Please design the pivot on which both fingers of a powered prosthetic hand swing. It also ties the hand's two side plates together.

Zero is the inner face of the lower plate. The upper plate's inner face must be held at 26 mm. Both plates are aluminium, 3 mm thick, with a 4.5 mm hole on the pivot's axis. The upper plate comes off for service, and the axle should then stay in the lower one.

The fingers run on two bronze bushes with a bore of 6.03 mm. Each is 7.3 mm long and starts 0.1 mm from its plate. They swing through 53°, some 500 times a day. If someone forces the thumb, a bush can press on the axle with up to 1,600 N. Sweat may get in under the glove. Yearly need: 300.

The journal is 6 mm in diameter and 26 mm long, and its shoulders set the plates' distance. The spigots differ: 4.52 mm is tight in the lower plate, and 4.49 slips into the upper one, which can therefore be lifted off.

Each end has an M3 thread 7 mm deep for a screw. The spigots stop 0.2 mm short of the plates' outer faces, so the screws clamp the plates on the shoulders and not on the spigots.

A bush's load acts 3.75 mm inside the shoulder, and the plate's reaction 1.4 mm outside it. Under the bush the axle is hollow for the thread, and sees 1,600 × 5.15/19.9 mm³ = 414 MPa. I turn it from stainless 420 bar that is sold hardened and tempered. It bears that stress, wears well against bronze and needs no heat treatment after turning.

The part in CadQuery (millimetres):

```python
"""Finger axle. The lower plate's inner face, the brief's zero, lies at z = 36."""

import cadquery as cq

PRESS = 0.02  # interference of press fits
SLIP = 0.01  # play of pins that locate, off the pin
DRIVE_PLATE_Z, DRIVE_PLATE_T = 6, 2
POST_L = 25
MOTOR_Z = DRIVE_PLATE_Z + DRIVE_PLATE_T
FRAME_Z, FRAME_T = MOTOR_Z + POST_L, 3
FRAME_TOP = FRAME_Z + FRAME_T
BUSH_FLANGE_T, FINGER_T, FINGER_SPACING = 1, 4, 20
MIDDLE_Z = FRAME_TOP + BUSH_FLANGE_T + FINGER_T / 2
INDEX_Z = MIDDLE_Z + FINGER_SPACING
PLATE_T = 3
EAR_Z = INDEX_Z + FINGER_T / 2 + BUSH_FLANGE_T
AXLE_D = 6
SPIGOT_D = 4.5
AXLE_M, AXLE_TAP, AXLE_DRILL = 3, 7, 8.5
SPIGOT_SHORT = 0.2
FINGER_SHOULDERS = (FRAME_TOP, EAR_Z)


def axle_outside(shoulders):
    """Tight in the lower plate, a slip fit in the upper one."""
    low, high = shoulders
    start = FRAME_Z + SPIGOT_SHORT
    return (
        cq.Workplane("XY", origin=(0, 0, start))
        .circle((SPIGOT_D + PRESS) / 2)
        .extrude(low - start)
        .faces(">Z")
        .workplane()
        .circle(AXLE_D / 2)
        .extrude(high - low)
        .faces(">Z")
        .workplane()
        .circle((SPIGOT_D - SLIP) / 2)
        .extrude(PLATE_T - SPIGOT_SHORT)
        .faces("<Z or >Z")
        .edges()
        .chamfer(0.2)
    )


shoulders = FINGER_SHOULDERS

pin = (
    axle_outside(shoulders)
    .faces(">Z")
    .workplane()
    .cboreHole(2.5, AXLE_M, AXLE_TAP, AXLE_DRILL)
    .faces("<Z")
    .workplane()
    .cboreHole(2.5, AXLE_M, AXLE_TAP, AXLE_DRILL)
)

result = pin
```
